A patient leans on this grip with up to 500 N, anywhere along it, while a force sensor under it reads the hand's push to steer a walking-assistant robot. The sensor is a disc 70 mm across and 9 mm high on a fixed flange 78 mm across; from its centre, its top face is 55 mm across and has a 20 mm recess 2 mm deep and M4 threads at x = ±12, y = ±20 mm, with x along the grip. No force may pass from grip to flange except through the sensor, the bar must take a palm 90 mm wide with 35 mm of room for fingers, and the 20 made each year are wiped down between patients.

The grip is a closed loop on a round foot, so both ends of the bar are held. Printing it solid in PA12 needs no mould for 20 a year. The loop lies in the layers, so bending doesn't pull them apart. Paint gives a surface that wipes clean.

The bar is 20 mm high and 28 mm deep, with 36 mm below it. The legs are about 10.6 mm thick at the root. With 500 N at the bar's end, 11 mm outside that root, one leg alone would see about 13 MPa, about a quarter of what the nylon bears.

The weak point is the foot's floor, where it reaches past the sensor's 55 mm face to the legs. The same load stands 27 mm outside that face, and bends a strip of floor about 45 mm wide with 13.5 N m. A floor of 6 mm would see about 50 MPa, all that the nylon bears. So the floor is 9 mm thick, and sees about 22 MPa.

The foot covers the sensor like a cap, but clears its side by 1 mm and ends 2 mm above the flange, so all force goes through the sensor. A low boss centres it.

The screws stand 20 mm off the middle, outside the bar, where a key reaches them from above. Their 7.2 mm holes take steel sleeves 9 mm long, because nylon would creep under the heads. Over 0.8 mm washers, M4 x 16 screws reach 6.2 mm into the sensor's threads.

CAD program (build123d, mm):

```python
"""Handle."""

from build123d import *

SEAM = 0.8
SENSOR_D = 70
SENSOR_H = 9
SENSOR_PILOT = 20
PILOT_L = 1.5
HANDLE_DEPTH = 28
HANDLE_EDGE = 3
HANDLE_FOOT_D, HANDLE_FOOT_H, HANDLE_RECESS = 80, 16, SENSOR_H - 2  # leaves a floor of 9 over the sensor
HANDLE_H = 72
HANDLE_OUTSIDE = [(HANDLE_FOOT_D / 2, 0), (65, 32), (57.5, HANDLE_H)]
HANDLE_INSIDE = [(39, HANDLE_FOOT_H), (55, 33), (51, 52)]
HANDLE_SCREWS = [(x, y) for x in (-12, 12) for y in (-20, 20)]
LIMITER_D = 7
UP = (Align.CENTER, Align.CENTER, Align.MIN)
DOWN = (Align.CENTER, Align.CENTER, Align.MAX)

both_sides = lambda points: [*points, *[(-x, z) for x, z in points[::-1]]]
with BuildPart() as handle:
    with BuildSketch(Plane.XZ) as loop:
        Polygon(*both_sides(HANDLE_OUTSIDE), align=None)
        Polygon(*both_sides(HANDLE_INSIDE), align=None, mode=Mode.SUBTRACT)
        fillet(loop.vertices(), HANDLE_EDGE + 0.5)
    extrude(amount=HANDLE_DEPTH / 2, both=True)
    fillet(handle.faces().filter_by(Plane.XZ).edges(), HANDLE_EDGE)
    with BuildSketch(Plane.XZ):
        Rectangle(HANDLE_FOOT_D / 2, HANDLE_FOOT_H, align=(Align.MIN, Align.MIN))
        with Locations((HANDLE_FOOT_D / 2, HANDLE_RECESS)):
            Circle(SEAM, mode=Mode.SUBTRACT)  # a half-round groove in the foot's side
    revolve(axis=Axis.Z)
    Cylinder(SENSOR_D / 2 + 1, HANDLE_RECESS, align=UP, mode=Mode.SUBTRACT)
    with Locations((0, 0, HANDLE_RECESS)):
        Cylinder(SENSOR_PILOT / 2 - 0.2, PILOT_L, align=DOWN)
    with Locations(*HANDLE_SCREWS):
        Hole(LIMITER_D / 2 + 0.1)

result = handle.part
```
